Guide wheel for a lift's platform and crosshead. It runs inside a steel channel, between two flange faces 64 mm apart, and presses on only one of them at a time.

It turns on one 6205 bearing, 25 × 52 × 15 mm, which slides onto a fixed axle. Take the bearing's inboard face as zero and count outward. The flange is there from −10 to +27 mm, where the channel's web begins. The plate that carries the axle is at −25 mm. A 32 mm clamping washer or pad sits against the bearing's outboard face.

The load is 6.2 kN rolling and 8.3 kN standing, always radial. Dust is present, and the track is bare steel. Bearings must be replaceable. Eight per lift, 2,400 a year.

A 62 mm tread leaves 2 mm in the 64 mm channel, so the wheel never rubs the opposite flange. It also leaves 5 mm of steel round the bearing.

The wheel is 24 mm wide and runs from −5 to +19 mm, wholly on the flange and 8 mm clear of the web. With 22 mm of tread between its chamfers, 8.3 kN gives a contact pressure of about 670 MPa. I use C45, turned and then hardened.

The bearing sits in a 51.98 mm press seat against a 4 mm lip on the outboard side. The lip's 46 mm hole clears the 32 mm washer. A circlip groove, 55 mm in diameter, holds the inboard side, so the bearing can be changed. Tread and seat are turned in one chucking to run true; the seat is ground after hardening, and the wheel is blackened.

CAD program (CadQuery, mm):

```python
"""Roller. The bearing goes in from the top, down to the lip.

z = 0 is the bearing's outboard face, and z runs inboard: the top is the wheel's inboard end, at -5 mm in the brief.
"""

import cadquery as cq

CHAMFER = 1
PRESS = 0.02
B6205 = (25, 52, 15)
ROLLER_D, ROLLER_W, ROLLER_LIP, ROLLER_LIP_D = 62, 24, 4, 46
ROLLER_CLIP = (55, 2, 2.15)
ROLLER_BORE = B6205[1] - PRESS

top = ROLLER_W - ROLLER_LIP

clip_groove = (
    cq.Workplane("XY", origin=(0, 0, B6205[2]))
    .circle(ROLLER_CLIP[0] / 2)
    .extrude(ROLLER_CLIP[2])
)

result = (
    cq.Workplane("XY", origin=(0, 0, -ROLLER_LIP))
    .circle(ROLLER_D / 2)
    .extrude(ROLLER_W)
    .edges("%CIRCLE")
    .chamfer(CHAMFER)
    .faces(">Z")
    .workplane()
    .hole(ROLLER_LIP_D)
    .faces(">Z")
    .workplane()
    .hole(ROLLER_BORE, top)
    .faces(">Z")
    .edges(cq.selectors.RadiusNthSelector(0))
    .chamfer(CHAMFER)
    .cut(clip_groove)
)
```
